- Job: the pressure tube and middle body of an air-driven conveyor stop. A piston runs in it.
- Bore: 32 mm. The piston with its end cushions is 19 mm long and travels 25 mm.
- Covers: 47 mm square, one at each end. Their spigots, 31.95 mm across, enter 4 mm at the front and 3 mm at the rear. Each has an O-ring that must slide in unharmed.
- Screws: M9 x 1, reaching 14.3 mm in from each end, on a 32.5 mm square about the bore. Front and rear pairs use opposite diagonals. M5 bolts must pass along all four corners.
- Switches: customers' magnetic types for size 8 T-slots, on three sides. Air ports take the fourth.
- Loads: 10 bar inside. When a pallet strikes, a 5 mm wide guide ring presses the bore sideways with up to 3.7 kN, 18 mm from the front face.
- 0 to 60 °C; 5,000 a year.

Slots, corner channels and a rough bore all run the full length, so one extrusion die forms them. 6063 suits such a thin, detailed section, and aluminium lets the magnet's field through.

The length is the sum of what goes inside: 4 + 3 + 19 + 25 = 51 mm. The section is 46.6 mm across. The slot floors lie 17.5 mm from the axis and leave about 1.5 mm of wall, where 10 bar causes only 1 x 16/1.5 = 11 MPa. The ring's side force is the harder load there and needs a test.

The bore is finished to size after extrusion, with a 30 degree lead-in 0.8 mm deep for the O-rings. The corner channels are extruded at 7 mm, which passes an M5 bolt. Two at each end are drilled true to the bore and tapped 17 mm deep. With the pairs on opposite diagonals, both ends are alike and the barrel can't be fitted the wrong way up. Anodising hardens the running surface.

CAD program (FreeCAD, mm):

```python
"""Barrel."""

import math
import FreeCAD as App
import Part
from FreeCAD import Vector

BORE = 32
EDGE = 0.3
SEAL_LEAD_ANGLE = 30  # of every bore that a seal enters
BARREL_W = 46.6
FLANK_R, CREASE_R = 12, 0.8  # the side faces curve in toward the port face and the back
HOLE_PITCH = 32.5  # ISO 21287, 32 mm bore
SLOT_SIDES = (0, 90, 180)
SLOT_PITCH, SLOT_FLOOR = 9.3, 17.5
SLOT_MOUTH, SLOT_W, SLOT_ROOM = 5.3, 6.6, 3.7  # size 8 T-slot for proximity switches
SLOT_MOUTH_R, SLOT_R = 0.4, 0.3
BARREL_L = 51
BORE_LEAD_L = 0.8
CHANNEL_D, CHANNEL_DRILL_L, CHANNEL_THREAD_L = 7, 20, 17  # extruded small, then drilled true to the bore and tapped
SCREW_D = 9
SCREW_PITCH = 1
SCREW_CORE_D = SCREW_D - SCREW_PITCH
CORNER = HOLE_PITCH / 2
SEAL_LEAD = math.tan(math.radians(SEAL_LEAD_ANGLE))
BORE_LEAD = BORE_LEAD_L * SEAL_LEAD
SCREW_CORNERS = [(-CORNER, CORNER), (CORNER, -CORNER)]  # seen from the outer face of either cover
PLAIN_CORNERS = [(-CORNER, -CORNER), (CORNER, CORNER)]
TURNED_OVER = App.Placement(Vector(0, 0, 0), App.Rotation(Vector(0, 1, 0), 180))


def section(width, length):
    """The outline of the extrusion, with a pair of sensor slots on three sides."""
    half = width / 2

    def upright(shape):
        return [e for e in shape.Edges if e.BoundBox.ZLength > length - 0.01]

    depth = HOLE_PITCH + 2 * FLANK_R
    outline = Part.makeBox(width, depth, length, Vector(-half, -depth / 2, 0))
    outline = outline.makeFillet(FLANK_R, upright(outline))
    outline = outline.common(Part.makeBox(width, width, length, Vector(-half, -half, 0)))
    creases = [e for e in upright(outline) if abs(e.CenterOfMass.y) > half - 0.01]
    outline = outline.makeFillet(CREASE_R, creases)

    slots = []
    for side in SLOT_SIDES:
        for y in (-SLOT_PITCH / 2, SLOT_PITCH / 2):
            room = Part.makeBox(SLOT_ROOM, SLOT_W, length, Vector(SLOT_FLOOR, y - SLOT_W / 2, 0))
            mouth = Part.makeBox(half, SLOT_MOUTH, length, Vector(SLOT_FLOOR, y - SLOT_MOUTH / 2, 0))
            slot = room.fuse(mouth).removeSplitter()
            slots.append(slot.rotated(Vector(0, 0, 0), Vector(0, 0, 1), side))
    outline = outline.cut(slots)

    def in_slots(shape):
        """The upright edges of the slots, each with its distance out from the middle."""
        found = []
        for e in upright(shape):
            x, y = abs(e.CenterOfMass.x), abs(e.CenterOfMass.y)
            if min(x, y) < SLOT_PITCH:
                found.append((e, max(x, y)))
        return found

    outline = outline.makeFillet(SLOT_R, [e for e, out in in_slots(outline) if out < half - 0.01])
    outline = outline.makeFillet(SLOT_MOUTH_R, [e for e, out in in_slots(outline) if out > half - 0.01])
    return outline


barrel = section(BARREL_W, BARREL_L)
barrel = barrel.cut(Part.makeCylinder(BORE / 2, BARREL_L))
for x, y in SCREW_CORNERS + PLAIN_CORNERS:
    barrel = barrel.cut(Part.makeCylinder(CHANNEL_D / 2, BARREL_L, Vector(x, y, 0)))

for end in (App.Placement(Vector(0, 0, BARREL_L), App.Rotation()), TURNED_OVER):
    tools = [Part.makeCone(BORE / 2, BORE / 2 + BORE_LEAD, BORE_LEAD_L, Vector(0, 0, -BORE_LEAD_L))]
    for x, y in SCREW_CORNERS:
        tools += [
            Part.makeCylinder(SCREW_CORE_D / 2, CHANNEL_DRILL_L, Vector(x, y, -CHANNEL_DRILL_L)),
            Part.makeCylinder(SCREW_D / 2, CHANNEL_THREAD_L, Vector(x, y, -CHANNEL_THREAD_L)),
            Part.makeCone(SCREW_D / 2 - EDGE, SCREW_D / 2 + EDGE, 2 * EDGE, Vector(x, y, -2 * EDGE)),
        ]
    for tool in tools:
        barrel = barrel.cut(tool.transformed(end.toMatrix()))

result = barrel
Part.show(result)
```
